Our diesel generating set has a long absorption silencer lying above the engine. Gas flows through a slotted tube packed round with mineral wool; you are designing the outer wall that holds the wool and joins the two ends.

Datum: the outer face of the front end disc, on the silencer's axis.

- Both end discs are 236 mm in diameter and 3 mm thick. Their outer faces are 920 mm apart. Pipes of 114.3 mm leave from the middle of each.
- The wool fills the space between the discs, from 112 to 236 mm diameter.
- Silencer and tail pipe together weigh about 30 kg and hang between supports 1,305 mm apart. Take the whole weight in the middle, doubled for a crane's jolt: 600 N.

The wool keeps the gas off the wall, but it still gets hot. There is no pressure to speak of. We build 40 a year.

The wall has to enclose the wool, hold two discs and carry some bending. A plain cylinder does all three. It is cut from 2 mm DC01, rolled to 236 mm inside and closed by one straight weld underneath. Soft sheet rolls easily, and 40 a year need no tool.

Strength doesn't set the thickness. The moment is 600 × 1,305 / 4 = 196 N m. The section modulus is π × 238² × 2 / 4 = 89,000 mm³, so the stress is 2.2 MPa. I keep 2 mm because it can still be MAG-welded to the 3 mm discs without burning through.

The cylinder is 936 mm long, 8 mm more than the discs need at each end. Each disc therefore sits in a shallow recess, where a fillet weld can run round between its face and the wall.

CAD program (FreeCAD, mm):

```python
"""Silencer shell. The origin is on the axis at the shell's front edge; the datum, the front disc's outer face, lies at x = 8."""

import FreeCAD as App
import Part
from FreeCAD import Vector

X = Vector(1, 0, 0)
RISER_X = 1335
ELBOW_R = 152
SILENCER_D, SILENCER_X0, SILENCER_X1 = 240, 255, RISER_X - ELBOW_R + 8
SILENCER_L = SILENCER_X1 - SILENCER_X0

d = SILENCER_D
bore = SILENCER_D - 4
length = SILENCER_L

outer = Part.makeCylinder(d / 2, length, Vector(0, 0, 0), X)
inner = Part.makeCylinder(bore / 2, length, Vector(0, 0, 0), X)

result = outer.cut(inner)
Part.show(result)
```
